This housing holds the springs that relieve a robot's shoulder; it swings on two pins while its rod is pulled with 20 to 47 kN, in coolant spray at 10 to 50 °C. Measured forwards along the rod from the swing axis, the pins (50 mm, pressed in 60 deep) enter from faces 220 mm to either side and turn in bearings centred 20 mm outside them; a 60 mm guide bush sits in the nose with its flange at 416 and 100 mm of length inside, greased 8 mm behind that face; three nested springs, 286, 224 and 170 mm outside, push on seats at 357, 365 and 373; a 297.5 mm plastic rim slides from −155 to 64, or to 95 if the arm overruns; and the rod's tail reaches −209. An M16 lifting eye stands 206 mm above the axis, a flat cover with eight M8 screws on a 332 mm circle shuts the rear, and 400 are needed a year.

Bosses on the sides, a stepped floor and a closed nose make this a casting. I choose A356 in sand: it keeps the weight down, and 400 a year doesn't repay a die.

The barrel is 330 mm outside. Its rear 310 mm is bored to 299, so the plastic rim has 1.5 mm of play to grow into; that bore ends at 95, where the overrun ends. The remaining wall is 15.5 mm. The pull stretches it by only 47,000 / 15,300 = 3 MPa, so over most of its length sound casting and stiffness set the wall. Round the pins bending does: each bearing takes 23,500 N, 75 mm outside the barrel, which gives 1,760,000 / 134,000 = 13 MPa at the root of the 112 mm boss and several times that in the wall round it. The wall mustn't be thinned there.

Each spring has its own step, 2 mm wider than the coil, which centres it. The end wall is still about 19 mm thick under the innermost spring.

The pin bores are blind. They stop 9.5 mm short of the bore, which keeps coolant out. The rear face lies at −215, 6 mm behind the rod's tail.

The part in build123d (millimetres):

```python
"""Drum."""

import math
from collections import namedtuple
from functools import cache
from build123d import *

X, Y, Z = Vector(1, 0, 0), Vector(0, 1, 0), Vector(0, 0, 1)
HERE, CUT = Location(), Mode.SUBTRACT
STOCK, DRAFT, LEAD_IN = 3, 2, 1
NIPPLE = (6, 5.5, 7, 15)  # DIN 71412 A: thread and its length, across flats, whole length
PITCH = {3: 0.5, 4: 0.7, 5: 0.8, 6: 1, 8: 1.25, 10: 1.5, 12: 1.75, 16: 2, 20: 2.5, 24: 3}
Bolts = namedtuple("Bolts", "count d circle")
DRUM_R, DRUM_BORE, DRUM_REAR, DRUM_SEAT, DRUM_NOSE, TRUNNION_OUT, DRUM_EYE = 165, 293, -215, 357, 416, 220, 206
DRUM_RUN = (299, 310)  # diameter and depth of the bore in which the plastic rim runs, on to the end of the arm's overrun
DRUM_SECTION = [(0, DRUM_REAR - STOCK), (178, DRUM_REAR - STOCK), (178, -195), (DRUM_R, -190, 6), (DRUM_R, -30, 6), (175, -24, 4), (175, 24, 4), (DRUM_R, 30, 6),
                (DRUM_R, 384, 22), (56, 394, 8), (52, DRUM_NOSE + STOCK), (0, DRUM_NOSE + STOCK)]
DRUM_BOLTS = Bolts(8, 8, 332)
RATING_PAD = (180, 64, 6)
RATING_PAD_AT = 150
PIN_D = 50
PIN_SHANK = 60
BUSH_D = 60
GUIDE_L = 100
GREASE_AT = 8
GREASE_R = 55
SEAT_STEP = 8
SPRING_PLAY = 2
SPRINGS = {"Outer spring": (286, 28, 6.75, 685), "Middle spring": (224, 24, 8.25, 625), "Inner spring": (170, 18, 11.75, 655)}


def frame(origin, z, x=X):
    return Location(Plane(origin, x_dir=x, z_dir=z))


def polar(r, angle):
    return r * math.cos(math.radians(angle)), r * math.sin(math.radians(angle))


def up(z):
    return Pos(0, 0, z)


def down(z):
    """At height z, facing the other way."""
    return Pos(0, 0, z) * Rot(180, 0, 0)


def spots(place, points):
    return [place * Pos(*p) for p in points]


def corners(length, width):
    return [(a * length / 2, b * width / 2) for a in (-1, 1) for b in (-1, 1)]


def circle_of(place, bolts, phase=0.5):
    return spots(place, [polar(bolts.circle / 2, (k + phase) * 360 / bolts.count) for k in range(bolts.count)])


Holes = namedtuple("Holes", "kind places d depth through sunk pitch", defaults=(False, None, None))


def tapped(places, d, depth, through=False, sunk=None):
    return Holes("tap", places, d, depth, through, sunk, PITCH[d])


def outline(points):
    """A sketch through (x, y), or (x, y, corner radius)."""
    with BuildSketch() as sketch:
        with BuildLine():
            Polyline([p[:2] for p in points], close=True)
        make_face()
        for x, y, r in (p for p in points if len(p) == 3):
            fillet(sketch.vertices().sort_by_distance((x, y, 0))[0], r)
    return sketch.face()


def slab(length, width, r=0):
    return outline([(x, y, r) if r else (x, y) for x, y in (corners(length, width)[k] for k in (0, 2, 3, 1))])


def turned(section, place=HERE, mode=Mode.ADD):
    """Revolves (radius, z) about the place's z."""
    revolve(place * (Plane.XZ * outline(section)), Axis(place), mode=mode)


def disc(d, z0, z1, place=HERE, mode=Mode.ADD):
    with Locations(place * up((z0 + z1) / 2)):
        Cylinder(d / 2, abs(z1 - z0), mode=mode)


def prism(face, height, place=HERE, taper=0, mode=Mode.ADD):
    extrude(place * face, height, taper=taper, mode=mode)


def boss(d, height, place, draft=DRAFT, mode=Mode.ADD):
    """A cast boss whose top, of diameter d, lies at the place."""
    turned([(0, 0), (d / 2, 0), (d / 2 + height * math.tan(math.radians(draft)), -height), (0, -height)], place, mode)


def seat(d, depth, place):
    """A bore with its lead-in, sunk from the place."""
    turned([(0, 0), (d / 2 + LEAD_IN, 0), (d / 2, -LEAD_IN), (d / 2, -depth), (0, -depth)], place, CUT)


def spot_face(d, place, height=2 * STOCK):
    disc(d, 0, height, place, CUT)


def drilled(*sets):
    tools = []
    for h in sets:
        section = [(0, 0), (h.d / 2, 0), (h.d / 2, -h.depth)]
        if h.sunk:
            section[:1] = [(0, h.sunk[1]), (h.sunk[0] / 2, h.sunk[1]), (h.sunk[0] / 2, 0)]
        if h.kind == "tap" and not h.through:
            core = (h.d - h.pitch) / 2
            section += [(core, -h.depth), (core, -h.depth - 2 * h.pitch)]
        tool = Solid.revolve(Plane.XZ * outline([*section, (0, section[-1][1])]), 360, Axis.Z)
        tools += [place * tool for place in h.places]
    add(tools, mode=CUT)


TRUNNIONS = [frame((s * TRUNNION_OUT, 0, 0), X * s, Z) for s in (1, -1)]
DRUM_HOLES = {"cover": tapped(circle_of(down(DRUM_REAR), DRUM_BOLTS, 0), 8, 14), "eye": tapped([frame((0, DRUM_EYE, 0), Y, Z)], 16, 30, sunk=(50, 2 * STOCK)),
              "grease": tapped([frame((0, GREASE_R, DRUM_NOSE - GREASE_AT), Y, Z)], NIPPLE[0], GREASE_R - BUSH_D / 2 + 1, True)}


@cache
def drum_casting():
    with BuildPart() as drum:
        turned(DRUM_SECTION, Rot(0, 0, -90))
        seam = DRUM_R + 12
        prism(outline([(seam, 0), (seam - 1, 6), (0, 30), (1 - seam, 6), (-seam, 0), (1 - seam, -6), (0, -30), (seam - 1, -6)]), DRUM_SEAT - DRUM_REAR - 20, up(DRUM_REAR + 10))
        for place in TRUNNIONS:
            boss(92, TRUNNION_OUT - DRUM_BORE / 2, place * up(STOCK), 10)
            disc(PIN_D - 3 * STOCK, STOCK - PIN_SHANK, STOCK, place, CUT)
        boss(46, 48, DRUM_HOLES["eye"].places[0] * up(STOCK), 10)
        prism(slab(*RATING_PAD), 10, frame((0, DRUM_R - 6, RATING_PAD_AT), Y, Z), 10)
        inner = DRUM_NOSE - GUIDE_L
        *walls, (r, floor) = [((outside + SPRING_PLAY) / 2, DRUM_SEAT + SEAT_STEP * z) for k, (outside, *_) in enumerate(SPRINGS.values()) for z in (k - 1, k)]
        turned([(0, DRUM_REAR - 10), (DRUM_BORE / 2, DRUM_REAR - 10), (DRUM_BORE / 2, DRUM_SEAT - 3 * SEAT_STEP), *walls, (r, floor), (54, floor, 8), (52, inner, 4),
                (BUSH_D / 2 - 4, inner), (BUSH_D / 2 - 4, DRUM_NOSE + 10), (0, DRUM_NOSE + 10)], mode=CUT)
    return drum.part


with BuildPart() as drum:
    add(drum_casting())
    spot_face(380, down(DRUM_REAR))
    seat(*DRUM_RUN, down(DRUM_REAR))
    spot_face(120, up(DRUM_NOSE))
    seat(BUSH_D, GUIDE_L, up(DRUM_NOSE))
    for place in TRUNNIONS:
        spot_face(110, place)
        seat(PIN_D, PIN_SHANK + 1, place)
    drilled(*DRUM_HOLES.values())

result = drum.part
```
